This plate is the foot of a lift tower and joins it to a steel chassis deck. Datum: the lift screw's axis; y points away from the channel where the load hangs.
- Two 40 mm square tubes stand on it at x ±100, y 24.
- The deck has M8 threads at (±135, −14), (±135, 60), (±55, 60) and 8 mm dowels at (±135, 23).
- A 76 mm brake hangs below on three M4 screws, on a 66 mm circle. The screw's 10 mm stub reaches it, and the screw is fitted from the channel side.
- Two buffers with M6 studs stand at (±65, −40).
- Rail seats on the tubes are milled once the tower is joined. The cutter runs down past the plate, 38 mm wide at each tube, back to y −1.
- A cable way starts at y 77.

Loads: 358 N down at y −129, and a 150 N push 1,010 mm up. The tower must return to its place after removal. 600 a year.

Everything here is a hole or a notch in one plane, so it is a laser-cut plate, 8 mm S235, welded to the tubes.

Three cuts open towards the channel. The middle one is 16 mm wide and ends round the screw's axis, so the screw's stub goes in sideways. The other two are the cutter's ways, 38 mm wide. Without them the seats could not be milled down to the foot after welding.

A push towards the channel tips the tower about the plate's front lugs. The moment is about 188 N m, and the four rear bolts, 86 mm behind, take some 550 N each. The farthest sit 30 mm from a tube's corner, so a 40 mm width of plate sees about 38 MPa. The 8 mm is there for the M4 and M6 threads and for flatness after welding. Two reamed dowel holes bring the tower back to its place. A 26 mm hole under each tube opens it below.

The part in build123d (millimetres):

```python
"""Foot plate. Here y = 0 lies 304 from the lift screw's axis, towards the channel: the axis stands at y = SCREW_Y."""

import math
from build123d import *

THICK_T = 8
FOOT_X, FOOT_Y = 145, (252, 376)
FOOT_BOLTS = [(s * x, y) for s in (-1, 1) for x, y in ((135, 290), (135, 364), (55, 364))]
FOOT_DOWELS = [(-135, 327), (135, 327)]
CUTTER_WAY_X, CUTTER_WAY_Y = (81, 119), 303  # here the cutter runs out of the rail seats, past this plate
RAIL_X = 100
RAIL_Y = 300
PAD_T = 8
COLUMN = 40
COLUMN_Y = RAIL_Y + PAD_T + COLUMN / 2
SCREW_Y = 304
BRAKE_PCD = 66
BRAKE_ANGLES = (90, 210, 330)
BUFFER = (65, 264)
CLEAR = {3: 3.4, 4: 4.5, 5: 5.5, 6: 6.6, 8: 9}
CUT = Mode.SUBTRACT


def ring(d, angles=(45, 135, 225, 315), x=0, y=0):
    return [(x + d / 2 * math.cos(math.radians(a)), y + d / 2 * math.sin(math.radians(a))) for a in angles]


def both_sides(*half):
    """The corners of an outline that is symmetric in x, from those of its right half."""
    return [*half, *((-p[0], *p[1:]) for p in reversed(half))]


def outline(*corners):
    """A face through corners (x, y) or (x, y, radius)."""
    with BuildSketch() as shape:
        Polygon(*[c[:2] for c in corners], align=None)
        for x, y, radius in (c for c in corners if len(c) == 3):
            fillet(shape.vertices().sort_by_distance((x, y, 0))[0], radius)
    return shape.sketch


def circles(d, centres):
    """Holes in the sketch."""
    with Locations(*centres):
        Circle(d / 2, mode=CUT)


def slots(length, d, centres, rotation=0):
    with Locations(*centres):
        SlotOverall(length, d, rotation=rotation, mode=CUT)


(inner, outer), lug = CUTTER_WAY_X, FOOT_BOLTS[0][1] - 12
with BuildPart() as plate:
    with BuildSketch():
        add(outline(*both_sides((inner, FOOT_Y[0], 6), (inner, CUTTER_WAY_Y, 2), (outer, CUTTER_WAY_Y, 2), (outer, lug, 3), (FOOT_X, lug, 8), (FOOT_X, FOOT_Y[1], 8))))
        slots(2 * (SCREW_Y - FOOT_Y[0]) + 16, 16, [(0, FOOT_Y[0])], 90)  # the ball screw comes in from the front
        circles(CLEAR[8], FOOT_BOLTS)
        circles(8, FOOT_DOWELS)
        circles(26, [(-RAIL_X, COLUMN_Y), (RAIL_X, COLUMN_Y)])
        circles(4, ring(BRAKE_PCD, BRAKE_ANGLES, y=SCREW_Y))
        circles(6, [(s * BUFFER[0], BUFFER[1]) for s in (-1, 1)])
    extrude(amount=THICK_T)

result = plate.part
```
